A folding mast is held by a friction brake on each side of its hinge. This part lies between a clutch lining, 30 mm outside and 16 mm inside diameter, and a stack of disc springs 28 mm across that presses with 1050 N. Lining and springs sit round a 10 mm pivot pin. The lining turns with the moving half and drags with 4.4 N m, yet the springs and the pin must not be turned. The fixed half offers a 5 mm pin, 19 mm forward of the pivot and 46 mm below it, which stands 3 mm past the lining's outer face. On one side of the hinge a boss of 13 mm radius lies in the same plane, 37 mm forward of the pivot and 20 mm below it. Indoor use, 200 a year.

The lining needs a hard, flat, rustless face that cannot turn. I cut it from 2 mm stainless 304 sheet by laser and tumble off the burrs; nothing is bent.

Round the pivot the plate is 30 mm across, so it backs the whole lining and the springs' rim. A tail reaches to the fixed pin, 49.8 mm away, and takes the drag there: 4.4/0.0498 = 88 N, or 9 MPa in the hole.

The tail narrows to a 7 mm end radius. Kept 30 mm wide, it would run 1.4 mm into the boss; tapered, it clears it by more than 3 mm. The holes are 10.3 and 5.5 mm, loose enough for the plate to slide along both pins as the linings wear. Being flat, one pattern serves both sides.

The part in build123d (millimetres):

```python
"""Pressure plate. Its tail sits on a pin of the hinge's fixed half, so that folding never turns the springs or the pivot pin.
X runs backward and Y up, from an origin 30 mm forward of the pivot"""

from math import acos, atan2, cos, dist, pi, sin
from build123d import *

CLEAR = {2: 2.4, 2.5: 2.9, 3: 3.4, 4: 4.5, 5: 5.5, 8: 8.5}
FOLD_OFFSET = 30
KNUCKLE_R = 15
PRESSURE_T = 2
ANCHOR_AT = (11, -46)
ANCHOR_PIN = (5, 16)
FOLD_PIN_HOLE = 10
ON = (Align.CENTER, Align.CENTER, Align.MIN)
CUT = Mode.SUBTRACT


def rod(d, z0, z1, at=((0, 0),), mode=Mode.ADD):
    """Cylinders from z0 to z1 at each place."""
    with Locations(*at), Locations((0, 0, z0)):
        Cylinder(d / 2, z1 - z0, align=ON, mode=mode)


def link(a, ra, b, rb, plane=Plane.XY):
    """Two circles and the tangents between them."""
    heading, spread = atan2(b[1] - a[1], b[0] - a[0]), acos((ra - rb) / dist(a, b))
    on_a, on_b = ([(c[0] + r * cos(heading + t), c[1] + r * sin(heading + t)) for t in (spread, far, -spread)] for c, r, far in ((a, ra, pi), (b, rb, 0)))
    with BuildSketch(plane) as sketch:
        with BuildLine():
            ThreePointArc(*on_a)
            Line(on_a[2], on_b[2])
            ThreePointArc(*on_b[::-1])
            Line(on_b[0], on_a[0])
        make_face()
    return sketch.sketch


pivot = (FOLD_OFFSET, 0)
with BuildPart() as plate:
    extrude(link(pivot, KNUCKLE_R, ANCHOR_AT, 7), PRESSURE_T)
    rod(FOLD_PIN_HOLE + 0.3, 0, PRESSURE_T, [pivot], CUT)
    rod(CLEAR[ANCHOR_PIN[0]], 0, PRESSURE_T, [ANCHOR_AT], CUT)

result = plate.part
```
